Each end of a link's pivot boss needs a ring that guides it sideways in its fork while the link swings 30° up and down. The boss is 100 mm long and the welded fork is 110 mm wide inside, give or take welding error. From the boss's end face, the bore is 61.97 mm in diameter and a sealed bearing of 62 mm outside diameter lies 4 mm deep; its inner ring turns relative to the boss. A 30 mm pin runs through. Side load is up to 250 N, dry. The link must enter the fork from the front with the rings already in place. With eight to a machine, 320 are needed a year.

Acetal slides dry on painted or bare steel, and 250 N on the 665 mm² nose is only 0.4 MPa. The ring is turned and parted from bar.

- A 62.06 mm spigot presses into the boss with 0.09 mm of interference, so the ring stays put while the link is fitted.
- Only the spigot's outer rim reaches the full 4 mm. Inside 54 mm diameter it stops 1 mm short, clear of the bearing's inner ring and seal.
- The nose stands out 4.7 mm, leaving 0.3 mm a side in a true fork. It is faced last, to suit the fork as welded.
- A cone from 70 down to 44 mm leads the link in.
- The 31 mm bore clears the pin.

The model, in OpenSCAD:

```openscad
// Pivot spacer. A thrust ring that sits in the end of the boss. Its cone leads the link into the fork, and its nose is faced to suit the welded gap

$fn = 96;

PRESS = 0.09;
FLOAT = 0.3;  // end play that takes up the tolerances of a stack
N7 = 0.03;
B2206 = [30, 62, 25];
FORK_GAP = 110;
LINK_BOSS_L = 100;
BEARING_SINK = 4;
PIN_D = 30;
SPACER_T = (FORK_GAP - LINK_BOSS_L) / 2 - FLOAT;

spigot = (B2206[1] - N7 + PRESS) / 2;
bore = (PIN_D + 1) / 2;

module ring() {
    rotate_extrude()
        polygon([
            [27, -BEARING_SINK],
            [spigot - 0.5, -BEARING_SINK],
            [spigot, 0.5 - BEARING_SINK],
            [spigot, 0],
            [35, 0],
            [35, 2],
            [22, SPACER_T],
            [bore + 1, SPACER_T],
            [bore, SPACER_T - 1],
            [bore, 1 - BEARING_SINK],
            [27, 1 - BEARING_SINK]
        ]);
}

ring();
```
